Each steel post of a cabinet's display section, a tube 28 mm across, needs closing at both ends with a piece that clamps flat against a board or a steel tab; with twelve in each unit, that makes 3,600 a year. An M8 bolt or stud passes through its middle, and either a 14 mm square weld nut or a 16 mm stud head is welded to its inner side. A pull on the display can put 34 N m on the joint, the piece stays in view, and it is welded to the tube all round and coated white with it.

A flat disc is enough, because the thread comes from the welded nut or stud. I laser-cut it from 3 mm mild steel, the same grade as the tube, and tumble it to take off the burrs before welding.

At 32 mm across it stands 2 mm outside the tube all round, which gives the weld a land to sit on. A wider disc would spread the clamping load better on a board, but would show more as a collar. If the post is pushed sideways it tips about the disc's edge, so the bolt pulls with about 34 / 0.016 = 2,100 N, and more where the board gives under the edge; the joint needs a test.

The centre hole is 9 mm, the usual clearance for M8. One plain shape serves every end, with no top or bottom version, so nuts and studs go onto the same blank.

The part in OpenSCAD (millimetres):

```openscad
// Post end. The disc that closes a tube; its bearing face lies on z = 0.

$fn = 96;

flange_d = 32;
flange_t = 3;
bolt_hole = 9;

eps = 0.01;

difference() {
    cylinder(d = flange_d, h = flange_t);
    translate([0, 0, -eps])
        cylinder(d = bolt_hole, h = flange_t + 2 * eps);
}
```
